A blower's scroll ends in a rectangular neck that blows down into a machine, and this part joins the neck to the machine's flat steel deck. Measured from the neck's centre line, the neck is 80 x 84 mm outside in 1.2 mm steel with 4 mm corner radii, but on each 84 mm side this skin reaches only 15 mm in from the corners, and a second 1.2 mm wall inside it, 76 mm wide, reaches 1.5 mm lower; the deck has four tapped M6 holes on a 108 mm square round a 90 mm square opening. It carries about 2 kg of scroll, since the motor stands on its own support, and holds indoor air at 600 Pa; we make 10,000 a year.

The joint needs a flat underside and a place to weld, and hardly any strength: 600 Pa over the neck is under 4 N. A plain plate of 2.5 mm DC01 steel does it, 130 mm square. It covers the deck's opening by 20 mm all round and leaves 7.5 mm of metal outside each bolt hole.

The window is 77.9 x 81.9 mm, 0.3 mm more than the inside of the neck's outer skin. The skin stands on the plate while the inner walls drop in and locate it across the neck's 80 mm, with 0.15 mm to spare on each side. They go 1.5 mm deep, so they stay 1 mm above the deck. Along the 84 mm they end 2.95 mm short of the window's edge at each end, so the welding fixture has to centre the plate that way. The weld runs round the top and leaves the underside clean.

Holes of 7 mm suit M6. One stroke of a compound die cuts holes, window and outline, so the bolt pattern stays true to the window. The plate is powder-coated after welding.

The part in CadQuery (millimetres):

```python
"""Outlet flange."""

import cadquery as cq

DEPTH = 84
SHELL_T = 1.2
EDGE_R = 4
NECK_W = 80
FLANGE_W, FLANGE_T, FLANGE_R = 130, 2.5, 1.5
FLANGE_PITCH, FLANGE_HOLE = 108, 7
WINDOW_W, WINDOW_L = NECK_W - 2 * SHELL_T + 0.3, DEPTH - 2 * SHELL_T + 0.3

window = (
    cq.Workplane("XY")
    .rect(WINDOW_W, WINDOW_L)
    .extrude(FLANGE_T)
    .edges("|Z")
    .fillet(EDGE_R - SHELL_T)
)

flange = (
    cq.Workplane("XY")
    .rect(FLANGE_W, FLANGE_W)
    .extrude(FLANGE_T)
    .edges("|Z")
    .fillet(FLANGE_R)
    .cut(window)
    .faces(">Z")
    .workplane(origin=(0, 0, FLANGE_T))
    .rarray(FLANGE_PITCH, FLANGE_PITCH, 2, 2)
    .hole(FLANGE_HOLE)
)

result = flange
```
